The power board and tail hinge of a spraying drone need a lid against sun, spray and washing, and it has to lift off while battery and latches stay in place. With x from the mid-plane, y aft from the tank's centre and z from the ground, it closes on a frame rim at z = 583 and may use screw towers there at (±128, 268) and M4 threads in the tail hinge at (0, 296) and (0, 337), z = 597; bolt heads below it reach z = 602 on that hinge and z = 589 at the sides. The battery fills x = ±95 back to y = 207.5 and its plug x = ±26 back to y = 240, latch boxes reach x = ±121.7 and y = 142.6, the tail arm swings out toward -x from y = 343, and 2,000 covers are needed a year.

ASA stands up to sunlight without paint, and an injection moulding gives the stepped outline in one shot. The wall is 2.5 mm, with sides leaning 4 degrees.

The height follows what lies below. The main roof is at z = 593, which leaves 1.5 mm over the side bolt heads. A hump to z = 608 clears the heads on the tail hinge by 3.5 mm. Raising the whole cover to that height would only add plastic.

The front edge is notched round the battery, its plug and both latch boxes, with 0.8 to 3.5 mm to spare, so the cover lifts straight up past them. An opening low in the tail end lets the arm swing.

Four screws sit in 9 mm wells with 3 mm floors. The wells reach down to the rim and the hinge, so tightening a screw does not bend the roof.

The model, in build123d:

```python
"""Rear cover."""

import collections
import functools
import math
from build123d import *

SIDE_X, SIDE_Y, END_Y = 740, 490, 765  # motor centres
SIDE_ANGLE = 28  # side arms, from abeam
FRONT_Z, NOSE_Z, TAIL_Z, REAR_Z = 612, 582, 568, 534  # four heights, so that folded arms and neighbouring discs cross
SIDE_REACH, NOSE_REACH, TAIL_REACH = 600, 473, 425  # hinge to motor
ARMS = {
    "nose": (0, -END_Y, NOSE_Z, -90, NOSE_REACH, -1, -1),
    "front left": (SIDE_X, -SIDE_Y, FRONT_Z, -SIDE_ANGLE, SIDE_REACH, 1, 1),
    "rear left": (SIDE_X, SIDE_Y, REAR_Z, SIDE_ANGLE, SIDE_REACH, -1, -1),
    "tail": (0, END_Y, TAIL_Z, 90, TAIL_REACH, 1, 1),
    "rear right": (-SIDE_X, SIDE_Y, REAR_Z, 180 - SIDE_ANGLE, SIDE_REACH, 1, -1),
    "front right": (-SIDE_X, -SIDE_Y, FRONT_Z, 180 + SIDE_ANGLE, SIDE_REACH, -1, 1),
}
DRAFT = 1
CLEAR_M4 = 4.5
PIN_Y = 26
ROOT_HALF, PLATE_T = 24, 5
HINGE_HALF = ROOT_HALF + PLATE_T
PLATE_TAPS = [(-3, 0), (-44, 0)]  # for the covers
SOCKET_R = 23.25
COVER_WALL = 2.5
COVER_FILLET = COVER_WALL / 2
SMALL_FILLET = 0.6
BAY_Y = 110  # the frames' faces toward the tank
BEAM_TOP = FRONT_Z - HINGE_HALF
REAR_TOP = BEAM_TOP
TAIL_TIP = (35, 373)
TAIL_VALLEY = (78, 307)
COVER_SCREWS = [(x, 268) for x in (-128, 128)]
COVER_TOP = 593
COVER_HUMP = 608
WELL_FLOOR = 3
TAIL_HUMP_FOOT = REAR_TOP + 5
TAIL_HUMP = [((0, 0, 1), (0, 0, COVER_HUMP)), ((0, -1, 1), (0, 258, COVER_TOP)), ((4, 0, 1), (60, 0, COVER_TOP)), ((6, 4, 1), (31, 368, COVER_TOP)), ((0, 8, 1), (0, 368, COVER_TOP))]
PLUG_BLOCK = (26, 240, 596)
LOW = (Align.CENTER, Align.CENTER, Align.MIN)


def tan(degrees):
    return math.tan(math.radians(degrees))


def rect(x0, x1, y0, y1):
    return [(x0, y0), (x1, y0), (x1, y1), (x0, y1)]


def both_sides(half):
    """An outline from its +x half, listed from -y to +y."""
    return [*half, *((-x, y) for x, y in reversed(half))]


def inset(outline, by):
    """An anticlockwise outline, moved in with mitred corners."""
    corners, moved = [Vector(p) for p in outline], []
    for a, b, c in zip(corners[-1:] + corners, corners, corners[1:] + corners[:1]):
        m, n = (Vector(0, 0, 1).cross(edge.normalized()) for edge in (b - a, c - b))
        moved.append(tuple(b + (m + n) * (by / (1 + m.dot(n))))[:2])
    return moved


def prism(outline, z0, z1, draft=0, plane=Plane.XY):
    """The outline at z0, drawn to z1 and leaning in by the draft."""
    first, last = ([plane.from_local_coords((x, y, z)) for x, y in inset(outline, abs(z - z0) * tan(draft))] for z in (z0, z1))
    sides = [(first[k - 1], first[k], last[k], last[k - 1]) for k in range(len(outline))]
    return Solid(Shell([Face(Wire.make_polygon(corners)) for corners in (first, last, *sides)]))


def peg(d, a, b, draft=0):
    """A round of diameter d at a, drawn to b and narrowing by the draft."""
    run = Vector(b) - Vector(a)
    base = Plane(Vector(a), z_dir=run)
    return Solid.make_cone(d / 2, d / 2 - run.length * tan(draft), run.length, base) if draft else Solid.make_cylinder(d / 2, run.length, base)


def faceted(facets, wall=0, floor=None, edge=0, mirrored=True):
    """A convex block bounded by facets, each moved in by wall; edge rounds it."""
    with BuildPart() as block:
        with Locations((0, 0, floor or 0)):
            Box(1000, 1000, 1000, align=LOW)
        for way, point in facets:
            for side in (1, -1) if mirrored and way[0] else (1,):
                normal = Vector(side * way[0], *way[1:]).normalized()
                split(bisect_by=Plane(Vector(side * point[0], *point[1:]) - normal * wall, z_dir=normal), keep=Keep.BOTTOM)
        if edge:
            fillet(block.edges(), edge - wall)
    return block.part


def sharp_edges(solid, inside):
    """The edges where two faces meet in an inside corner, or in an outside one."""
    faces, found = collections.defaultdict(list), ShapeList()
    for face in solid.faces():
        for edge in face.edges():
            faces[edge].append(face)
    for edge, pair in faces.items():
        a, b = (pair[k].normal_at(edge @ 0.5) for k in (0, -1))
        if a.get_angle(b) > 6 and (a.cross(b).dot(edge % 0.5) < 0) == inside:
            found.append(edge)
    return found


def arm_place(name):
    """At the motor, x out along the arm."""
    x, y, z, heading = ARMS[name][:4]
    return Location((x, y, z), heading)


def root_place(name):
    return arm_place(name) * Pos(-ARMS[name][4], 0, 0)


def hinge_place(name):
    """At the hinge; one that folds clockwise is the same hinge upside down."""
    return root_place(name) * Rot(0 if ARMS[name][5] > 0 else 180, 0, 0)


def spot(place, point):
    return (place * Pos(*point)).position


def on_hinge(name, points):
    return [tuple(spot(hinge_place(name), (x, y, 0)))[:2] for x, y in points]


END_STOP = PIN_Y - SOCKET_R  # the side of a knuckle folded square lies this far beyond its pin
TAIL_STOP = END_Y - TAIL_REACH + END_STOP


def rounded(room, radius, mouth):
    """A hollow with its corners rounded, except round its open side, which lies at that height."""
    return room.solid().fillet(radius, [edge for edge in sharp_edges(room, inside=False) if abs((edge @ 0.5).Z - mouth) > 0.1])


COVER_WELLS = [*((x, y, TAIL_Z + HINGE_HALF) for x, y in on_hinge("tail", PLATE_TAPS)), *((x, y, REAR_TOP) for x, y in COVER_SCREWS)]


def wells(places, top, grown=0):
    return [peg(9 + 2 * grown, (x, y, z + WELL_FLOOR * (not grown)), (x, y, top), -DRAFT) for x, y, z in places]


def cover_room(rim, humps, floor, posts):
    """The hollow under a cover: the room inside its rim and its humps, less the posts of its screws."""
    with BuildPart() as room:
        add(rounded(rim, COVER_FILLET, rim.vertices().sort_by(Axis.Z)[0].Z))
        add([faceted(facets, COVER_WALL, floor, COVER_WALL + COVER_FILLET) for facets in humps])
        add(posts, mode=Mode.SUBTRACT)
        fillet([edge for edge in sharp_edges(room.part, inside=False) if edge.is_closed and (edge @ 0).Z > floor], COVER_FILLET)
    return room.part


COVER_OUTLINE = both_sides([(PLUG_BLOCK[0] + 2, PLUG_BLOCK[1] + 2), (PLUG_BLOCK[0] + 2, 211), (98, 211), (98, 143.5), (122.5, 143.5), (122.5, BAY_Y), (209, BAY_Y), (209, 222), (214, 264.5), TAIL_VALLEY, TAIL_TIP])


def cover_rim(wall=0):
    return prism(inset(COVER_OUTLINE, wall), REAR_TOP, COVER_TOP - wall, 4)


@functools.cache
def cover_skin():
    with BuildPart() as skin:
        add([cover_rim(), faceted(TAIL_HUMP, floor=TAIL_HUMP_FOOT)])
        fillet(sharp_edges(skin.part, inside=True), COVER_FILLET)
        add([rounded(well, SMALL_FILLET, top) for places, top in ((COVER_WELLS[:2], COVER_HUMP), (COVER_WELLS[2:], COVER_TOP)) for well in wells(places, top)], mode=Mode.SUBTRACT)
    return skin.part


with BuildPart() as cover:
    add(cover_skin())
    add(cover_room(cover_rim(COVER_WALL), [TAIL_HUMP], TAIL_HUMP_FOOT, wells(COVER_WELLS, COVER_HUMP, 2.2)), mode=Mode.SUBTRACT)
    add(prism(rect(-80, 31.5, TAIL_STOP - 0.5, 390), REAR_TOP, TAIL_Z + 34, DRAFT) - wells(COVER_WELLS[:1], COVER_HUMP, 2.2), mode=Mode.SUBTRACT)  # the tail arm swings here
    add([peg(CLEAR_M4, (x, y, z), (x, y, z + WELL_FLOOR)) for x, y, z in COVER_WELLS], mode=Mode.SUBTRACT)

result = cover.part
```
